This side wall of a fork carriage, 40 a year, joins a front plate 1,125 mm high and 12 mm thick to two rollers in a mast guide, and takes half of a 7.7 kN m tilting moment. From its lower front corner, the guide's middle lies 120 mm back; the 88.4 mm rollers run in a 90 mm way with their mid-planes 25.5 mm inside the wall, the lower pressed rearward and the upper forward, on stubs 45 mm in diameter and 13 mm long. A buffer seat 50 mm wide must end 50 mm above the front plate at 120 mm back, a flag needs M6 screws at 167 mm back, 829 and 1,026 mm up, an M16 service bolt passes at 37.5 mm back and 50 mm up, and switches on the mast begin 199 mm back.

Roller spacing sets the forces. Seats 100 mm from each end stand 925 mm apart, so each roller carries 3.85 kN m / 0.925 m = 4.2 kN. The way leaves 1.6 mm of play, so the lower seat lies 0.8 mm behind the guide's middle and the upper one 0.8 mm ahead; the loaded carriage then hangs straight.

The force acts 33 mm from the plate's middle and bends it. Spread over 150 mm of height, 15 mm of S355 sees about 4,200 x 33 / 5,625 = 25 MPa. The wall is 185 mm deep, 14 mm clear of the switches. A 50 x 50 mm tab on top carries the buffer's seat.

The outline is laser-cut, and the 45 mm seats are then milled, since they align the rollers. Both seat mouths are chamfered. The service bolt gets a 22 mm hole, because the hoist can't stop exactly at its thread. The outer front edge is rounded to R10, and the other exposed edges of both faces are broken. The corners across the thickness, at the tab's top and at both ends of the front edge, are broken by 0.4 mm too: with only the faces' edges broken, they would stay sharp to a hand and hold paint poorly.

The model, in build123d:

```python
"""Left carriage cheek.

It lies on its outer face, with its lower front corner at the origin: x runs back, y up and z inward.
The constants and hole places are those of the whole machine, where y runs back and z up from the floor; own() brings the holes over.
"""

import math
from functools import cache
from typing import NamedTuple
from build123d import *

X, Y, Z = Vector(1, 0, 0), Vector(0, 1, 0), Vector(0, 0, 1)
SIDES = (1, -1)  # right, left
UP = (Align.CENTER, Align.CENTER, Align.MIN)
DOWN = (Align.CENTER, Align.CENTER, Align.MAX)
CORNER = (Align.MIN, Align.MIN)
LEAD_IN = 0.5
EDGE_BREAK, CORNER_R = 0.4, 2  # on cut edges and corners that a hand meets, where the piece is too large to tumble
LIFT_UP = 1530
GUIDE_W = 130
GUIDE_T = 20
MAST_WAY, TRACK_WAY = GUIDE_W - 2 * GUIDE_T, 88.7  # between the flanges: of the mast's guides, where this carriage runs, and of the floor track under the mast, which this part doesn't touch
ROLLER_D = 88.4
ROLLER_REACH = 44.9  # from the weld shoulder over the side roller, whose eccentric sets it from 44 to 45.5
CARRIAGE_PLAY = 0.5
TRACK_LEAN, MAST_LEAN = ((way - ROLLER_D) / 2 for way in (TRACK_WAY, MAST_WAY))  # each roller lies on the flange that the load presses it to
STUB_D = 45
LIFT_BUFFER = (40, 50)
BLOCK_W = 50
LIFT_FLAG_H = 265
LIFT_FLAG_T = 3
LIFT_FLAG_Y = 150
LIFT_FLAG_Z = 1160
LIFT_FLAG_EDGE = 17
DECK_Z, DECK_T = 215, 25
DECK_TOP = DECK_Z + DECK_T
FOOT_T = 25
MAST_Z, MAST_L, MAST_FRONT = DECK_TOP + FOOT_T, 2855, 55
MAST_TOP = MAST_Z + MAST_L
COLUMN_W = 220
MAST_GUIDE_Y = MAST_FRONT + GUIDE_W / 2
LOCK_LUG_W = 35
LOCK_Z = 1165
LOCK_Y = MAST_FRONT - LOCK_LUG_W / 2
LOCK_LIFT = 750
LOCK_HOLE_D = 22
CARRIAGE_X = COLUMN_W / 2 + GUIDE_T + ROLLER_REACH + CARRIAGE_PLAY  # the cheeks' inner faces
CARRIAGE_Z = 365
CARRIAGE_H = 1125
CARRIAGE_D = 185
CARRIAGE_CHEEK_T = 15
CARRIAGE_R = 10
CARRIAGE_TOP = CARRIAGE_Z + CARRIAGE_H
CARRIAGE_SIDE = CARRIAGE_X + CARRIAGE_CHEEK_T
CARRIAGE_OVERHANG = 100  # from each end to its rollers
TAB_H = MAST_TOP - LIFT_UP - LIFT_BUFFER[1] - CARRIAGE_TOP
PITCH = {4: 0.7, 5: 0.8, 6: 1, 8: 1.25, 10: 1.5, 12: 1.75, 16: 2, 20: 2.5}
CLEARANCE = {4: 4.5, 5: 5.5, 6: 6.6, 8: 9, 10: 11, 12: 13.5, 16: 17.5, 20: 22}  # ISO 273 medium
CORE = {4: 3.3, 5: 4.2, 6: 5, 8: 6.8, 10: 8.5, 12: 10.2, 16: 14, 20: 17.5}
COUNTERBORE = {6: 11, 12: 20}
CAP, HEX, SUNK, BUTTON = "ISO4762", "ISO4017", "ISO10642", "ISO7380"
HEADS = {  # across, high, key
    CAP: {4: (7, 4, 3), 5: (8.5, 5, 4), 6: (10, 6, 5), 8: (13, 8, 6), 10: (16, 10, 8), 12: (18, 12, 10)},
    HEX: {8: (13, 5.3, 0), 10: (16, 6.4, 0), 16: (24, 10, 0), 20: (30, 12.5, 0)},
    SUNK: {10: (22.4, 6.2, 6)},
    BUTTON: {6: (10.5, 3.3, 4)},
}
FLIP = Rot(180, 0, 0)


class Holes(NamedTuple):
    """Holes of one kind: clear, pointed (blind), sunk, tapped, fine (tapped), blind (tapped), reamed, pocket or seat. At each mouth, z points out of the metal."""
    at: list
    d: float
    depth: float
    kind: str = "clear"
    head: float = 0

    @property
    def drilled(self):
        """Diameter and depth of the drill in a hole that ends in its point."""
        return (CORE[self.d], self.depth + 3 * PITCH[self.d]) if self.kind == "blind" else (self.d, self.depth)

    def from_behind(self):
        return self._replace(at=[mouth * Pos(0, 0, -self.depth) * FLIP for mouth in self.at])


class Screws(NamedTuple):
    """Screws of one size. `at` lies where each crosses the joint, with z toward its head, which bears `grip` further out."""
    name: str
    standard: str
    m: int
    length: float
    grip: float
    at: list

    def only(self, *which):
        return self._replace(at=[self.at[k] for k in which])

    def out(self, distance):
        return [place * Pos(0, 0, distance) for place in self.at]

    def clear(self, thickness=None):
        depth = thickness or self.grip
        if self.standard == SUNK:
            return Holes(self.out(depth), CLEARANCE[self.m], depth, "sunk", HEADS[SUNK][self.m][0])
        return Holes(self.out(depth), CLEARANCE[self.m], depth)

    def counterbore(self, thickness):
        return Holes(self.out(thickness), COUNTERBORE[self.m], thickness - self.grip, "pocket")

    def tapped(self, thickness):
        return Holes(self.at, self.m, thickness, "tapped")

    def blind(self):
        return Holes(self.at, self.m, math.ceil(self.length - self.grip + 1.5 * PITCH[self.m]), "blind")

    def placed(self):
        return [seat * make_screw(self.standard, self.m, self.length) for seat in self.out(self.grip)]


def frame(origin, x_dir, z_dir):
    return Plane(origin, x_dir=x_dir, z_dir=z_dir).location


def facing(way, points):
    """Places whose z points that way."""
    return [frame(point, Y if abs(way.X) else X, way) for point in points]


def own(place, *groups):
    """The holes of the product as the piece that stands at `place` has them."""
    return [holes._replace(at=[place.inverse() * mouth for mouth in holes.at]) for holes in groups]


CARRIAGE_CHEEK_AT = [frame((s * (CARRIAGE_X + CARRIAGE_CHEEK_T / 2) - CARRIAGE_CHEEK_T / 2, 0, CARRIAGE_Z), Y, X) for s in SIDES]
CARRIAGE_ENDS = ((CARRIAGE_Z, -1), (CARRIAGE_TOP, 1))  # the load presses the lower rollers back and the upper ones forward
CARRIAGE_ROLLER_AT = [frame((s * CARRIAGE_X, MAST_GUIDE_Y - way * MAST_LEAN, z - way * CARRIAGE_OVERHANG), Z, -s * X) for s in SIDES for z, way in CARRIAGE_ENDS]
LIFT_FLAG_FIXING = Screws("Lift flag screw, thread lock", CAP, 6, 12, LIFT_FLAG_T, [place for s in SIDES for place in facing(s * X, [
    (s * CARRIAGE_SIDE, LIFT_FLAG_Y + LIFT_FLAG_EDGE, LIFT_FLAG_Z + z) for z in (2 * LIFT_FLAG_EDGE, LIFT_FLAG_H - 2 * LIFT_FLAG_EDGE)])])
LEFT_CARRIAGE_HOLES = own(CARRIAGE_CHEEK_AT[1], Holes(CARRIAGE_ROLLER_AT[2:], STUB_D, CARRIAGE_CHEEK_T, "seat"), LIFT_FLAG_FIXING.only(2, 3).tapped(CARRIAGE_CHEEK_T),
                          Holes(facing(-X, [(-CARRIAGE_SIDE, LOCK_Y, LOCK_Z - LOCK_LIFT)]), LOCK_HOLE_D, CARRIAGE_CHEEK_T, "sunk", LOCK_HOLE_D + 2 * LEAD_IN))


def drill(*groups):
    """Cuts groups of holes into the part that is being built."""
    for holes in groups:
        r = holes.d / 2
        with Locations(*holes.at):
            Cylinder(r, holes.depth, align=DOWN, mode=Mode.SUBTRACT)
            if holes.kind in ("blind", "pointed"):
                core, depth = holes.drilled
                Cylinder(core / 2, depth, align=DOWN, mode=Mode.SUBTRACT)
                with Locations((0, 0, -depth)):
                    Cone(0, core / 2, core / 2 / math.tan(math.radians(59)), align=DOWN, mode=Mode.SUBTRACT)
            mouth = {"sunk": holes.head / 2 - r, "reamed": LEAD_IN, "seat": LEAD_IN}.get(holes.kind)
            if mouth:
                Cone(r, r + mouth, mouth, align=DOWN, mode=Mode.SUBTRACT)


def rims(piece, axis=Axis.Z):
    """The edges round both faces of a plate, or round both ends of a bar."""
    levels = piece.edges().group_by(axis)
    return levels[0] + levels[-1]


def hexagon(across_flats, height, z=0, mode=Mode.ADD):
    with BuildSketch(Plane.XY.offset(z)) as flats:
        RegularPolygon(across_flats / 2, 6, major_radius=False)
    extrude(flats.sketch, amount=height, mode=mode)


@cache
def make_screw(standard, m, length):
    across, high, key = HEADS[standard][m]
    with BuildPart() as screw:
        Cylinder(m / 2, length, align=DOWN)
        chamfer(screw.edges().group_by(Axis.Z)[0], 0.6)
        if standard == HEX:
            hexagon(across, high)
        elif standard == SUNK:
            Cone(m / 2, across / 2, high, align=DOWN)
            hexagon(key, -0.6 * high, mode=Mode.SUBTRACT)
        else:
            Cylinder(across / 2, high, align=UP)
            fillet(screw.edges().group_by(Axis.Z)[-1], high * (0.8 if standard == BUTTON else 0.1))
            hexagon(key, -0.55 * high, high, Mode.SUBTRACT)
    return screw.part


holes = LEFT_CARRIAGE_HOLES
outside = -Z

with BuildPart() as cheek:
    with BuildSketch() as outline:
        Rectangle(CARRIAGE_D, CARRIAGE_H, align=CORNER)
        fillet(outline.vertices().group_by(Axis.X)[-1], CORNER_R)
        with Locations((MAST_GUIDE_Y, CARRIAGE_H)):
            Rectangle(BLOCK_W, TAB_H, align=(Align.CENTER, Align.MIN))  # carries the upper buffer
    extrude(amount=CARRIAGE_CHEEK_T)
    fillet(cheek.edges().filter_by(Axis.Y).group_by(Axis.X)[0].sort_by(Axis((0, 0, 0), outside))[-1], CARRIAGE_R)  # the carriage's front corner
    fronts, across = cheek.edges().filter_by(Axis.Y).group_by(Axis.X), cheek.edges().filter_by(Axis.Z)
    corners = across.group_by(Axis.X)[0] + across.group_by(Axis.Y)[-1]  # at both ends of the front edge, and at the tab's top
    chamfer(rims(cheek) - fronts[0] - fronts[1] + corners, EDGE_BREAK)  # all but the front edge at the plate's weld, and the rounding's long sides
    drill(*holes, holes[0].from_behind())  # the seats are chamfered on both faces

result = cheek.part
```
